To lift and turn a press brake's die, two endless roller chains hang it from the ram, each looped over one of these pins in the ram's end face and another in the die's. Every pin stands out level from an M12 hole 24 mm deep; the chain is 10.7 mm wide over its plates, which are 8.2 mm high, and it is hooked on and off by hand but must not slide off under load. Die and tackle weigh up to 200 kg, so each pin carries 981 N across its axis, and we need 600 pins a year.

The pin is a cantilever with a groove for the chain. I turn it in one piece from 20 mm C45 bar and zinc plate it.

- **Groove:** its floor is 12 mm in diameter and 24 mm long, so the 10.7 mm chain drops in easily. The 18 mm head stands 3 mm proud and keeps it on.
- **Bending:** at worst the chain lies against the head, 18.7 mm from the groove's inner end. That gives 981 × 18.7 / (π × 12³ / 32) = 108 MPa.
- **Collar:** an 18 mm collar is drawn tight against the end face and takes the tilting moment. The 9.4 mm undercut behind it then sees a pull of 981 × 22.7 / 9 = 2.5 kN, or 36 MPa. Without the collar that thin section would take all the bending.
- **Thread:** with the undercut it is 20 mm long, so the collar seats before the tip reaches the hole's floor.
- **Slot:** a 2 mm slot in the head takes a screwdriver.

The part in CadQuery (millimetres):

```python
"""Lifting pin."""

import cadquery as cq

pin = (
    cq.Workplane("XZ")
    .polyline([
        (0, -20), (4.8, -20), (6, -18.8), (6, -3), (4.7, -3), (4.7, 0),
        (9, 0), (9, 4), (6, 4), (6, 28), (9, 28),
    ])
    .lineTo(9, 32)
    .tangentArcPoint((7, 34), relative=False)
    .lineTo(0, 34)
    .close()
    .revolve(360, (0, 0), (0, 1))
)

slot = cq.Workplane("XY", origin=(0, 0, 31)).rect(2, 20).extrude(3)

result = pin.cut(slot)
```
